- Holds a corrugated cable conduit, 48 mm outside, part of the way along a robot's lower arm, so that it cannot slide as the joints at either end swing through 240° and 235°.
- Datum: the inner face of the tunnel's roof, on the tunnel's middle line.
- The conduit's middle runs 80 mm below that face.
- A cast post, 28 mm wide, stands down from the roof and ends 56.75 mm below it, on top of the conduit.
- Two M8 screws come through the 10 mm roof, 59 mm to each side of the middle.
- The tunnel is 139 mm wide at the roof. It is 125 mm deep over its middle 80 mm and 111 beside them.
- The conduit must be drawn through while the part hangs slack, then gripped.
- Sheltered from spatter. Quantity: 400 a year.

The post already presses on one side of the conduit, so this part only has to pull from the other. That makes it a stirrup: two M8 screws draw it up and squeeze the conduit by 1.5 mm, to 46.5 between the post and the bore's floor.

The shape is the same through its depth, so it is laser-cut from 16 mm 6061 plate; only the two M8 threads, 17 deep, are added. Screws 25 long leave 15 mm of engagement under the 10 mm roof. The band under the conduit is 9 mm thick. The feet end 67 mm from the middle, 2.5 short of the tunnel's sides. The opening narrows to about 42 mm just above the conduit's middle, which keeps the conduit from slipping out, and the 28 mm post fits between the feet. Tumbling takes off the sharp edges.

The bore is 49 wide, so that the 48 mm conduit slides through when the part hangs slack. A 46.5 bore would stay that wide whatever the screws do, and nip the conduit by 1.5 at its sides. With the screws backed off by 3, there is 49.5 under the post, and 12 mm of thread still holds the part. The bore's middle lies 78.75 mm below the roof instead of 80. That puts its floor 103.25 below the roof, 46.5 from the end of the post, which squeezes the conduit by 1.5 once the screws are tight.

The model, in build123d:

```python
"""Arm saddle."""

import math
from collections import namedtuple
from build123d import *

STOCK = 3                                       # machining stock on castings
LEAD = 0.8                                      # lead-in chamfer of seats and spigots
PITCH = {3: 0.5, 4: 0.7, 5: 0.8, 6: 1, 8: 1.25, 10: 1.5, 12: 1.75, 16: 2, 20: 2.5}
DRILL_POINT = 140
Holes = namedtuple("Holes", "plane spots d depth kind sink fine", defaults=("drill", None, None))  # kind: drill, ream, tap, tap through; sink: counterbore (d, depth); fine: pitch
Seat = namedtuple("Seat", "plane d depth fit", defaults=(True,))                        # a round recess; a fit is H7 and has a lead-in
Land = namedtuple("Land", "plane outline")                                              # a face from which the stock is taken
Arc = namedtuple("Arc", "start end centre radius")                                      # one corner of an outline; radius < 0 turns clockwise


def far(y, x=0, z=0):
    return Plane((x, y, z), (1, 0, 0), (0, 1, 0))


def polar(r, degrees, x=0, y=0):
    return x + r * math.cos(math.radians(degrees)), y + r * math.sin(math.radians(degrees))


def grid(xs, ys):
    return [(x, y) for x in xs for y in ys]


def outline(*points):
    """A closed outline through corners (x, y) or (x, y, radius)."""
    arcs = []
    for k, point in enumerate(points):
        here, r = Vector(point[:2]), point[2] if len(point) > 2 else 0
        a, b = ((Vector(points[j % len(points)][:2]) - here).normalized() for j in (k - 1, k + 1))
        half = math.acos(max(-1, min(1, a.dot(b)))) / 2
        back, centre = (r / math.tan(half), here + (a + b).normalized() * (r / math.sin(half))) if r else (0, here)
        arcs.append(Arc(here + a * back, here + b * back, centre, -r if a.cross(b).Z > 0 else r))
    return arcs


def wrap(*circles):
    """The outline of a band laid anticlockwise round circles (x, y, radius); a negative radius is a hollow."""
    ways = []
    for (x0, y0, r0), (x1, y1, r1) in zip(circles, circles[1:] + circles[:1]):
        angle = math.atan2(y1 - y0, x1 - x0) - math.acos((r0 - r1) / math.hypot(x1 - x0, y1 - y0))
        ways.append(Vector(math.cos(angle), math.sin(angle)))
    return [Arc(Vector(x, y) + ways[k - 1] * r, Vector(x, y) + ways[k] * r, Vector(x, y), r) for k, (x, y, r) in enumerate(circles)]


def sketch(plane, arcs):
    edges = []
    for arc, following in zip(arcs, arcs[1:] + arcs[:1]):
        if arc.radius:
            edges.append(Edge.make_tangent_arc(arc.start, Vector(0, 0, 1 / arc.radius).cross(arc.start - arc.centre), arc.end))
        if (following.start - arc.end).length > 1e-6:
            edges.append(Edge.make_line(arc.end, following.start))
    return plane * Face(Wire(edges))


def prism(plane, arcs, depth, draft=0, mode=Mode.ADD):
    """Extrudes an outline along the plane's normal, or against it if depth is negative."""
    face, way = sketch(plane, arcs), plane.z_dir * math.copysign(1, depth)
    if draft and face.normal_at().dot(way) < 0:
        face = sketch(plane, [Arc(a.end, a.start, a.centre, -a.radius) for a in reversed(arcs)])
    return extrude(face, abs(depth), dir=way, taper=draft, mode=mode)


def turned(profile, plane=Plane.XY, mode=Mode.ADD):
    """Revolves a half section of (radius, height) or (radius, height, corner radius) about the plane's normal."""
    section = Plane(plane.origin, plane.x_dir, -plane.y_dir)
    return revolve(sketch(section, outline(*profile)), Axis(plane.origin, plane.z_dir), mode=mode)


def thread_pitch(holes):
    return holes.fine or PITCH[holes.d]


def pilot(holes):
    """Diameter and full depth of the drill that starts the holes."""
    if holes.kind.startswith("tap"):
        return round(holes.d - thread_pitch(holes) + 0.01, 1), holes.depth + 3 * thread_pitch(holes)
    return (holes.d - 0.3, holes.depth + 2) if holes.kind == "ream" else (holes.d, holes.depth)


def machine(work):
    """Cuts a table of machined features into the piece that is being built."""
    cuts = []
    for feature in work.values():
        if isinstance(feature, Land):
            cuts.append(prism(feature.plane, feature.outline, STOCK + 1.5, mode=Mode.PRIVATE))
        elif isinstance(feature, Seat):
            r, lead = feature.d / 2, LEAD * feature.fit
            mouth = [(r, -lead), (r + lead, 0), (0, 0)] if lead else [(r, 0), (0, 0)]
            cuts.append(turned([(0, -feature.depth), (r, -feature.depth), *mouth], feature.plane, Mode.PRIVATE))
        else:
            (d, depth), r = pilot(feature), feature.d / 2
            section = [(0, -depth - d / 2 / math.tan(math.radians(DRILL_POINT / 2))), (d / 2, -depth)]
            full = feature.depth + (2 * thread_pitch(feature) if feature.kind == "tap through" else 0)
            section += [(d / 2, -full), (r, -full)] if d < feature.d else []
            if feature.sink:
                section += [(r, -feature.sink[1]), (feature.sink[0] / 2, -feature.sink[1])]
            drill = turned([*section, (section[-1][0], 0.5), (0, 0.5)], mode=Mode.PRIVATE)
            cuts += [feature.plane.location * Pos(x, y) * drill for x, y in feature.spots]
    add(cuts, mode=Mode.SUBTRACT)


CONDUIT = (36, 48)
CONDUIT_SQUEEZE = 1.5                           # comes off the conduit's height, between the post and the bore's floor
CONDUIT_GRIP = CONDUIT[1] - CONDUIT_SQUEEZE
SADDLE_BOLTS = (-59, 59)
CONDUIT_LIFT = 80
SADDLE_T = 16
SADDLE_BORE = CONDUIT[1] + 1                    # the conduit slides through while the screws are slack


def saddle_outline():
    """The conduit is drawn through this stirrup, whose screws then pull it up against the post in the tunnel."""
    outer, r = SADDLE_BOLTS[1] + 8, SADDLE_BORE / 2
    middle = r - CONDUIT_GRIP / 2 - CONDUIT_LIFT  # puts the bore's floor where the post squeezes the conduit
    half = [(outer - 10, -26, 10), (outer - 1, -1, 1), (r + 4, -1, 1), (*polar(r + 3.1, 30, 0, middle), 3)]
    return wrap(*half, (0, middle, -r), *[(-x, y, corner) for x, y, corner in reversed(half)], (0, middle, r + 9))


SADDLE_WORK = {"threads": Holes(far(0, z=SADDLE_T / 2), grid(SADDLE_BOLTS, (0,)), 8, 17, "tap")}
edge = saddle_outline()
holes = []
thickness = SADDLE_T
work = SADDLE_WORK

with BuildPart() as piece:
    prism(Plane.XY, edge, thickness)
    for hole in holes:
        prism(Plane.XY, hole, thickness, mode=Mode.SUBTRACT)
    if work:
        machine(work)

result = piece.part
```
